- The cold-water port in the top of a water heater's tank. It takes the supply pipe and carries a dip tube that hangs inside.
- Top head: 4 mm mild steel, with a vertical 35.3 mm hole 101.6 mm from the tank's axis. The head slopes about 17 degrees there. It is enamelled and fired with the port in place.
- Datum: the port's mouth. The supply pipe has a 3/4 NPT thread and nominally enters 14 mm. A plastic liner reaches 2.5 mm beyond its end. A fitter may turn the pipe 2.5 turns (4.5 mm) deeper.
- Dip tube: 19 mm outside, lowered in from above, under a collar 23.4 mm in diameter and 3 mm high.
- Pressure: 10.3 bar in use, 20.7 bar in test.
- The shop's inside pipe threads need a bore 0.5 mm over the standard's 23.8 mm.
- Yearly need: 100,000.

Depth decides this part. Pipe and liner reach 16.5 mm down, and 2.5 extra turns take them to 21 mm. I add 2 mm to spare, 3 mm for the dip tube's collar and 3 mm for a ledge to carry it. That makes 29 mm.

The ledge has a 20 mm throat. The 19 mm tube passes with 0.5 mm all round, while the collar rests on 1.7 mm of steel all round.

The body is mild steel, which welds to the head and takes the same enamel; the thread is masked. At 35 mm outside, the wall over the thread is 4.2 mm, and the test pressure stresses it by only about 7 MPa (2.07 × 13.3 / 4.2).

It is cold formed, pierced so that the ledge remains, and threaded 19 mm deep, just past the pipe's deepest end at 18.5 mm. The 24.3 mm bore is what the shop's threading allows; sealant and the pipe's taper close the joint. The outer edges have 0.5 mm chamfers.

The part in FreeCAD (millimetres):

```python
"""Inlet spud."""

import FreeCAD as App
import Part
from FreeCAD import Vector

NPT_D = 26.67
SPUD_D = 35
SPUD_BORE = 24.3
SPUD_THREAD = 19
SPUD_EDGE = 0.5
INLET_SPUD_L, SPUD_FLOOR, SPUD_THROAT = 29, 3, 20  # the cold port alone has a ledge, for the dip tube
length = INLET_SPUD_L
throat = SPUD_THROAT


def cylinder_down(diameter, depth):
    return Part.makeCylinder(diameter / 2, depth, Vector(0, 0, -depth))


body = cylinder_down(SPUD_D, length)
rims = [e for e in body.Edges if isinstance(e.Curve, Part.Circle)]
body = body.makeChamfer(SPUD_EDGE, rims)

bore = cylinder_down(throat, length).multiFuse([
    cylinder_down(SPUD_BORE, length - SPUD_FLOOR),
    cylinder_down(NPT_D, SPUD_THREAD),
])

result = body.cut(bore).removeSplitter()
Part.show(result)
```
